- One of two equal cheeks that carry a gripper finger and rock it by 35°.
- Datum: the pivot pin. x points away from the gripper's axis, y toward the fingertip.
- Other pins: drive link at (-18, 3); finger at (-13, 12) and (2, 12).
- All pins are 3 mm in diameter and 14 mm long. They are held fast in both cheeks; the drive link and the palm's lug turn on theirs. Their ends must not stand out.
- The finger's root between the cheeks is 6.4 mm thick. Its wide part starts at y = 17 and reaches from x = -19 to 8.
- The link pushes with up to 125 N when the fingers are wide open, shared by the two cheeks; the fingertip presses with 19 N, 85 mm from the pivot.
- Wet leaves, fruit juice.
- 120 a year.

Four parallel pins and no other contact call for a flat plate. It is laser cut from 6061, and both cheeks are the same piece.

Thickness follows from the pins: (14 - 6.4) / 2 = 3.8 mm, so 4 mm plate covers each end by 0.2 mm. The holes are reamed to 2.98 mm for a press fit, so the pins need no clips.

The outline is a four-sided plate with 3 mm corners, drawn close round the pins; the thinnest metal, about 2.8 mm, is beside the link's pin. Its front edge stops 0.3 mm short of the finger's wide part, and its outer edge is flush with it.

Half the link's force on one hole gives 63 / (3 × 4) = 5 MPa, so strength does not decide the size. Anodising resists juice.

The part in CadQuery (millimetres):

```python
"""Finger knuckle. x and y run as in the brief, but from the gripper's axis at the tool flange: the pivot pin is at (42, 145)."""

import cadquery as cq

GRIP = 0.02
PIVOT = (42, 145)
CRANK_PIN = (24, 148)
FINGER_PINS = ((29, 157), (44, 157))
PIN_D = 3
CHEEK_T = 4
FINGER_ROOT = (23, 50)
FINGER_Z = 162
KNUCKLE_PINS = [PIVOT, CRANK_PIN, *FINGER_PINS]

pin_holes = cq.Workplane("XY").pushPoints(KNUCKLE_PINS).circle(PIN_D / 2 - GRIP / 2).extrude(CHEEK_T)

knuckle = (
    cq.Workplane("XY")
    .polyline([
        (CRANK_PIN[0] - 5, CRANK_PIN[1] - 4),
        (FINGER_ROOT[1], PIVOT[1] - 6),
        (FINGER_ROOT[1], FINGER_Z - 0.3),
        (FINGER_ROOT[0] - 1, FINGER_Z - 0.3),
    ])
    .close()
    .extrude(CHEEK_T)
    .edges("|Z")
    .fillet(3)
    .cut(pin_holes)
)

result = knuckle
```
